Visible outer half of a puzzle's corner piece; a small tip turns on top of it. Distances run along the corner's axis from the puzzle's middle.

- Inner half, ABS, joined for good: a 9 mm land at 14.6 mm with a 6.0 mm socket.
- Core's arm, inside the inner half: ends at 11.0 mm and takes the screw. The cap must stay 1 mm clear of it.
- Tip's carrier: a bush, 8.2 mm across at 16.9 mm and widening outward by 0.6 degrees a side. Its bore is 5.0 mm at 31.5 mm, widening inward likewise.
- Washer, 2.7 x 6 mm, at 31.5 mm: presses inward with up to 15 N, which must not reach the carrier. A 2.5 mm screw passes through.
- Tip's click: a 4 mm ball at 33.7 mm, 7.4 mm off the axis, on a spring 3.6 mm across and 6 mm long.
- Three more springs in the inner half, 17 mm off neighbouring axes: closing the cap presses them from 5.7 to 4.5 mm. Each drives a 4 mm ball, for the click of a layer, in a channel open toward the cap, which must keep the ball in.
- Hands grip the three outer faces.
- 1,200,000 a year.

The washer's load has to pass the carrier by, so a sleeve stands up through the carrier's bore and meets the washer at 31.5 mm. It is 4.8 mm across there and 14.9 mm long, with a 2.9 mm hole for the screw. Round it is the carrier's bearing, 8.5 mm at its floor, with 0.3 mm of play.

The material is ABS, moulded along the axis, so that it cements to the inner half. A 5.9 mm spigot, 2.6 mm long, enters the socket and the 11 mm hub sits on the land. The hub's nose is chamfered by 1.5 mm to get behind the three free springs; its sloping flats then press them to length as the cap closes.

The tip's ball and spring have a 4.2 mm pocket beside the bearing. Ribs 1 mm thick back the 1.5 mm outer walls against the grip. Three more, the fingers, roof the inner half's ball channels, 0.1 mm clear of the balls. The price of all this is long, slender mould pins round and inside the sleeve.

The part in FreeCAD (millimetres):

```python
"""Centre cap."""

from math import acos, degrees, radians, sqrt, tan

import FreeCAD as App
import Part
from FreeCAD import Vector

CELL = 34  # side of one of the nine triangles of a face
CUT = CELL / sqrt(24)  # the plane on which a layer turns; the axis springs hold centres and edges together on it
FACE = 3 * CUT
SPREAD = degrees(acos(-1 / 3))  # between two axes
CENTRE_R = 1.5
GAP = 0.2  # running clearance
WALL, RIB, DRAFT = 1.5, 1.2, 0.6
LEAD_IN = 0.3
BALL_ROOM = 1  # under a centre, where the layer balls pass
TIP_GAP = 0.4
TIP_BASE = 5 * CUT + GAP / 2
CENTRE_BOTTOM, CENTRE_TOP = CUT + BALL_ROOM, TIP_BASE - TIP_GAP
SPIGOT_D, CEMENT = 6, 0.1  # CEMENT: play on the diameter
HUB_D, HUB_END, HUB_NOSE, HUB_SPIGOT_L = 11, 14.6, 1.5, 2.6  # inside a centre
FLOAT = 1  # over the end of an arm, so that the centre seats on its three edges and never on the core
ARM_END = HUB_END - HUB_SPIGOT_L - FLOAT
SCREW_HOLE = 2.9
HEAD_SEAT = 39
WASHER_T = 0.5
AXIS_SPRING = {"wire": 0.5, "outer": 4.2, "active_coils": 8, "free_length": 9.8, "fitted_length": 7}
SPRING_SEAT = HEAD_SEAT - AXIS_SPRING["fitted_length"]
WASHER_SEAT = SPRING_SEAT - WASHER_T
SLEEVE_D, SLEEVE_FOOT = 4.8, HUB_END + 2
BUSH_D = 8.5
BALL_D = 4
POCKET_D = 4.2
LAYER_ORBIT = 17
LAYER_CLICK = 0.5
TIP_ORBIT = 7.4
TIP_CLICK = 0.9
FINGER_END = 11.7  # the ribs that keep the layer balls in their channels
DETENT_SPRING = {"wire": 0.3, "outer": 3.6, "active_coils": 4, "free_length": 5.7, "fitted_length": 4.5}
TIP_SPRING = {"wire": 0.35, "outer": 3.6, "active_coils": 6, "free_length": 7.8, "fitted_length": 6}
DETENT_SEAT, TIP_SEAT = (sqrt((BALL_D / 2) ** 2 - (s["outer"] / 2 - s["wire"]) ** 2) for s in (DETENT_SPRING, TIP_SPRING))
DETENT_L = DETENT_SEAT + DETENT_SPRING["fitted_length"]  # from a ball's middle to the far end of its spring
TIP_DETENT_L = TIP_SEAT + TIP_SPRING["fitted_length"]
LAYER_BALL = CUT + LAYER_CLICK - BALL_D / 2
TIP_BALL = TIP_BASE + TIP_CLICK - BALL_D / 2
TURNS = (0, 120, 240)
ORIGIN, Y, Z = Vector(0, 0, 0), Vector(0, 1, 0), Vector(0, 0, 1)
XY = App.Placement()
SIDES = [
    App.Placement(ORIGIN, App.Rotation(Z, turn) * App.Rotation(Y, SPREAD) * App.Rotation(Z, 180))
    for turn in TURNS
]


def slab(plane, low, high):
    """A wide plate between two heights over the plane."""
    plate = Part.makeBox(6 * CELL, 6 * CELL, high - low, Vector(-3 * CELL, -3 * CELL, low))
    plate.Placement = plane
    return plate


def centre_cell(inset=0):
    cell = slab(XY, CENTRE_BOTTOM + inset, CENTRE_TOP - inset)
    for side in SIDES:
        cell = cell.common(slab(side, inset - FACE, CUT - inset))
    return cell


def centre_cap_side():
    # All above the zigzag seam of cap and body: a mitre in the grooves between the pieces
    half = slab(XY, 0, 6 * CELL).rotated(ORIGIN, Y, SPREAD / 2).translated(Vector(0, 0, FACE))
    corners = [half.rotated(ORIGIN, Z, turn) for turn in TURNS]
    side = slab(XY, CENTRE_TOP - CENTRE_R, 3 * CELL)
    for i in range(3):
        wedge = slab(XY, CENTRE_BOTTOM + CENTRE_R, 3 * CELL).common(corners[i - 1]).common(corners[i])
        side = side.fuse(wedge)
    return side.removeSplitter()


def centre_blank():
    cell = centre_cell()
    return cell.makeFillet(CENTRE_R, cell.Edges)


def drafted_round(x, diameter, start, end):
    """A round along Z that widens by the draft from start to end."""
    length = abs(end - start)
    return Part.makeCone(
        diameter / 2, diameter / 2 + length * tan(radians(DRAFT)), length,
        Vector(x, 0, start), Vector(0, 0, 1 if end > start else -1))


def chamfer_foot(shape, size):
    """Chamfer the edges of the lowest face."""
    foot = min(shape.Faces, key=lambda face: face.CenterOfMass.z)
    return shape.makeChamfer(size, foot.Edges)


def rectangle(x, z, length, width):
    """A level rectangular wire with its middle at x, 0, z."""
    a, b = length / 2, width / 2
    return Part.makePolygon([
        Vector(x - a, -b, z), Vector(x + a, -b, z), Vector(x + a, b, z), Vector(x - a, b, z), Vector(x - a, -b, z)])


ceiling, pocket_floor, rib_end = CENTRE_TOP - WALL, TIP_BALL - TIP_DETENT_L, HUB_END + HUB_NOSE


def rib_star(length, start_angle):
    """Three drafted ribs from the axis outwards."""
    height = ceiling - rib_end
    growth = 2 * height * tan(radians(DRAFT))
    rib = Part.makeLoft([
        rectangle(length / 2, rib_end, length, RIB - GAP),
        rectangle(length / 2, ceiling, length + growth, RIB - GAP + growth),
    ], True, True)
    first, second, third = [rib.rotated(ORIGIN, Z, start_angle + turn) for turn in TURNS]
    return first.fuse(second).fuse(third)


ribs = rib_star(FACE, 60).common(centre_cell(WALL))  # they back the outer faces against a hand's grip
ribs = ribs.fuse(rib_star(FINGER_END, 0))  # fingers that roof the ball channels

# the nose gets behind the layer springs at their free length
hub = chamfer_foot(drafted_round(0, HUB_D, HUB_END, ceiling), HUB_NOSE)
spigot = chamfer_foot(
    Part.makeCylinder((SPIGOT_D - CEMENT) / 2, HUB_SPIGOT_L, Vector(0, 0, HUB_END - HUB_SPIGOT_L)), LEAD_IN)
hub = hub.fuse(spigot).fuse(ribs)
# sloping seats, which compress the layer springs as the cap closes
for side in SIDES:
    seat = Part.makeBox(
        2 * POCKET_D, HUB_D, DETENT_L + BALL_D / 2,
        Vector(LAYER_ORBIT - POCKET_D / 2 - POCKET_D, -HUB_D / 2, LAYER_BALL - DETENT_L))
    seat.Placement = side
    hub = hub.cut(seat)

cap = centre_blank().cut(centre_cell(WALL)).common(centre_cap_side())
cap = cap.fuse(hub)
cap = cap.fuse(drafted_round(TIP_ORBIT, POCKET_D + 2 * RIB, pocket_floor - RIB, ceiling))  # boss round the tip detent
cap = cap.cut(drafted_round(TIP_ORBIT, POCKET_D, pocket_floor, CENTRE_TOP))  # tip detent pocket
cap = cap.cut(drafted_round(0, BUSH_D, SLEEVE_FOOT, CENTRE_TOP))  # bearing for the carrier
cap = cap.fuse(drafted_round(0, SLEEVE_D, WASHER_SEAT, SLEEVE_FOOT))  # sleeve under the washer
cap = cap.cut(drafted_round(0, SCREW_HOLE, WASHER_SEAT, ARM_END))  # the screw passes through sleeve and spigot

result = cap.removeSplitter()
Part.show(result)
```
